A small walking toy has three 2 mm steel shafts running across under its body plate. Each shaft needs a bearing at both edges of the plate: six places a toy, 600,000 a year.

Datum: the plate's underside, midway between two screw holes.

- Two 2.3 mm tapping screws, 5 mm apart along the plate's edge; heads 4 mm across. The edge is 2.5 mm outboard of them.
- Shaft axes run square to the edge, through the datum's middle: 4 mm below the plate at two places, 7.2 mm at four.
- The shafts are 2.06 mm over a knurl that must pass through.
- Gear hubs and collars, about 5 mm across, run against the bearing's outer side. Their faces stand 3.5 mm outboard of the screws and need 0.3 mm of float.
- Up to 950 rpm lightly loaded; about 35 N when the drive is blocked.
- The next bearing is 15 mm along the edge.

Two shaft heights could mean two parts. One bracket with a hole at each height needs one tool, and it fits: 2.1 mm bores 3.2 mm apart leave 1.1 mm between them.

It is stamped from 0.5 mm brass. Steel shafts run well in brass with a dab of grease in each bore, so no bush is needed. At 35 N the pressure is 35 / (2 × 0.5) = 35 MPa, standing still. The 2.1 mm bore lets the 2.06 mm knurl through.

A 10 mm wide flange takes both screws in 2.4 mm holes. The cheek bends down with its outer face 3.2 mm from the screws, which gives the 0.3 mm float and a flat face for the hubs to run on. It tapers to a round nose of 2.2 mm radius about the lower bore, leaving 1.15 mm of metal there. The upper bore starts almost 2 mm below the end of the bend, so bending does not pull it out of round.

The model, in FreeCAD:

```python
"""Shaft bracket. Flange under z = 0 with the screws on the x axis; the cheek hangs at +y and has a hole for either shaft."""

import FreeCAD as App
import Part
from FreeCAD import Vector
from math import acos, atan2, cos, radians, sin

GRID = 5
SCREW_HOLE = 2.4
BRACKET_T, BRACKET_W, BRACKET_BEND = 0.5, 10, 0.5
BRACKET_IN, BRACKET_OUT = 2.5, 3.2  # from the screws to the flange's edge and to the cheek's outside
BRACKET_SHOULDER, BRACKET_NOSE = 1.6, 2.2
BRACKET_BORE = 2.1  # lets the knurl through
COUNTER_DROP, AXLE_DROP = 4, 7.2  # from the plate's underside to the upper and to the lower shaft hole


def line(start, end):
    return Part.LineSegment(start, end).toShape()


def bent_strip():
    """Flange and cheek as one strip, wider and longer than the bracket's outline."""
    reach = BRACKET_BEND + BRACKET_T
    end = -(AXLE_DROP + BRACKET_NOSE + BRACKET_T)

    def at(y, z):
        return Vector(-BRACKET_W, y, z)

    def bend(radius):
        y, z = BRACKET_OUT - reach, -reach
        return [at(y, z + radius),
                at(y + radius * sin(radians(45)), z + radius * cos(radians(45))),
                at(y + radius, z)]

    inner, outer = bend(BRACKET_BEND), bend(reach)
    under, top = at(-BRACKET_IN, -BRACKET_T), at(-BRACKET_IN, 0)
    inside, outside = at(BRACKET_OUT - BRACKET_T, end), at(BRACKET_OUT, end)
    profile = Part.Wire([
        line(top, outer[0]),
        Part.Arc(*outer).toShape(),
        line(outer[2], outside),
        line(outside, inside),
        line(inside, inner[2]),
        Part.Arc(*reversed(inner)).toShape(),
        line(inner[0], under),
        line(under, top),
    ])
    return Part.Face(profile).extrude(Vector(2 * BRACKET_W, 0, 0))


def bracket_flank():
    """From the cheek's shoulder to where its edge meets the round nose: (x, depth under the plate)."""
    shoulder, nose = Vector(BRACKET_W / 2, BRACKET_SHOULDER, 0), Vector(0, AXLE_DROP, 0)
    way = shoulder - nose
    angle = atan2(way.y, way.x) + acos(BRACKET_NOSE / way.Length)
    touch = nose + Vector(BRACKET_NOSE * cos(angle), BRACKET_NOSE * sin(angle), 0)
    return [(shoulder.x, shoulder.y), (touch.x, touch.y)]


def bracket_outline():
    """Front view of the bracket, as a prism along y that stands out above the flange."""
    right = [Vector(x, -BRACKET_W, -z) for x, z in [(BRACKET_W / 2, -BRACKET_T), *bracket_flank()]]
    left = [Vector(-p.x, p.y, p.z) for p in right]
    tip = Vector(0, -BRACKET_W, -AXLE_DROP - BRACKET_NOSE)
    profile = Part.Wire([
        line(left[0], right[0]),
        line(right[0], right[1]),
        line(right[1], right[2]),
        Part.Arc(right[2], tip, left[2]).toShape(),
        line(left[2], left[1]),
        line(left[1], left[0]),
    ])
    return Part.Face(profile).extrude(Vector(0, 2 * BRACKET_W, 0))


bracket = bent_strip().common(bracket_outline()).Solids[0]

corners = [e for e in bracket.Edges
           if abs(e.CenterOfMass.y + BRACKET_IN) < 1e-3 and e.BoundBox.ZLength > BRACKET_T / 2]
bracket = bracket.makeFillet(BRACKET_BEND, corners)

holes = [Part.makeCylinder(BRACKET_BORE / 2, BRACKET_W, Vector(0, 0, -drop), Vector(0, 1, 0))
         for drop in (COUNTER_DROP, AXLE_DROP)]
holes += [Part.makeCylinder(SCREW_HOLE / 2, 3 * BRACKET_T, Vector(x, 0, -2 * BRACKET_T))
          for x in (-GRID / 2, GRID / 2)]
for hole in holes:
    bracket = bracket.cut(hole)

result = bracket.removeSplitter()
Part.show(result)
```
